Users of a benchtop centrifuge fasten the rotor by hand with a nut, and then screw the rotor's cover into the top of that nut. This is the nut's metal core. Heights count from the rotor hub's top face.
- Hub: aluminium seat, a ring from 10 to 18 mm across, at height 0.
- Spindle: 303 stainless, M8 x 1.25, right-hand, standing 8 mm above the hub.
- Cover: an M8 x 1.25 stem that reaches 8 mm down into the core. Its shoulder, 11 mm across, must seat at 28.5 mm.
- A plastic hand grip will be moulded round the core, between 1.5 and 22.5 mm. Its hub starts at 3 mm.
- Tightening torque: 2 N·m by hand, several times a day.
- Buffer, detergent, and the autoclave at 121 °C.
- 4,000 are needed a year.

Both the spindle and the cover's stem are M8 x 1.25, so one thread runs right through the core. The two ends share one axis, and 12.5 mm stays free between spindle and stem.

Tightening with 2 N·m presses the core on the hub with about 2 / (0.2 x 0.008) = 1,250 N. A flange 18 mm across and 3 mm high spreads this over the hub's whole ring of 175 mm², at 7 MPa. The 14 mm barrel alone would cover less than half of that and wear the aluminium sooner. The flange's upper face also gives the moulded grip a shoulder to stand on.

A straight knurl of 0.8 mm pitch, from 5 to 20 mm high, keys the grip to the barrel both ways. On a smooth, round barrel the 2 N·m, which is 2 / 0.007 = 286 N at its surface, and the pull when the nut is lifted off would hang on the plastic's shrinkage alone, and repeated steaming relaxes that. The plastic fills the knurl's 55 grooves, which are 0.3 mm deep. Their flanks take the 286 N on 55 x 0.3 x 15 = 248 mm², at 1.2 MPa. The knurl is rolled in from the side, so the grooves end in the barrel, and their closed ends, 5 mm² in all, take a pull of 50 N at 10 MPa.

The barrel leaves 3 mm of metal round the thread, and 2.7 mm under the knurl's grooves. At 28.5 mm high it stands 6 mm clear of the grip and offers the cover a metal seat.

It is turned from 303 stainless, which cuts a clean thread and stands washing and steam. The spindle is 303 too, and stainless threads tightened on each other dry can gall and seize, so the user's instructions must ask for a film of grease on the spindle's thread, renewed after each wash or autoclaving. The thread's mouths are chamfered 0.5 mm, so spindle and stem start easily.

The part in CadQuery (millimetres):

```python
"""Rotor nut."""

import cadquery as cq

ROTOR_THREAD = 8
NUT_H = 28.5
NUT_CORE_D = 14


def turned(profile):
    """A round body from its half section, as (radius, z)."""
    return cq.Workplane("XZ").polyline(profile).close().revolve(360, (0, 0, 0), (0, 1, 0))


NUT_FLANGE = 18, 3
NUT_CORE = [
    (NUT_CORE_D / 2 - 1, NUT_H),
    (NUT_CORE_D / 2, NUT_H - 1),
    (NUT_CORE_D / 2, NUT_FLANGE[1]),
    (NUT_FLANGE[0] / 2, NUT_FLANGE[1]),
    (NUT_FLANGE[0] / 2, 0),
]

r = ROTOR_THREAD / 2

core = turned([*NUT_CORE, (r + 0.5, 0), (r, 0.5), (r, NUT_H - 0.5), (r + 0.5, NUT_H)])

# Straight knurl of 0.8 pitch under the grip; the grooves' closed ends keep the grip from pulling off
KNURL_START, KNURL_END, KNURL_DEPTH, KNURL_GROOVES = 5, 20, 0.3, 55

grooves = (
    cq.Workplane("XY")
    .workplane(offset=KNURL_START)
    .polarArray(NUT_CORE_D / 2, 0, 360, KNURL_GROOVES)
    .polygon(4, 2 * KNURL_DEPTH)  # a square whose inner corner cuts the V
    .extrude(KNURL_END - KNURL_START)
)

result = core.cut(grooves)
```
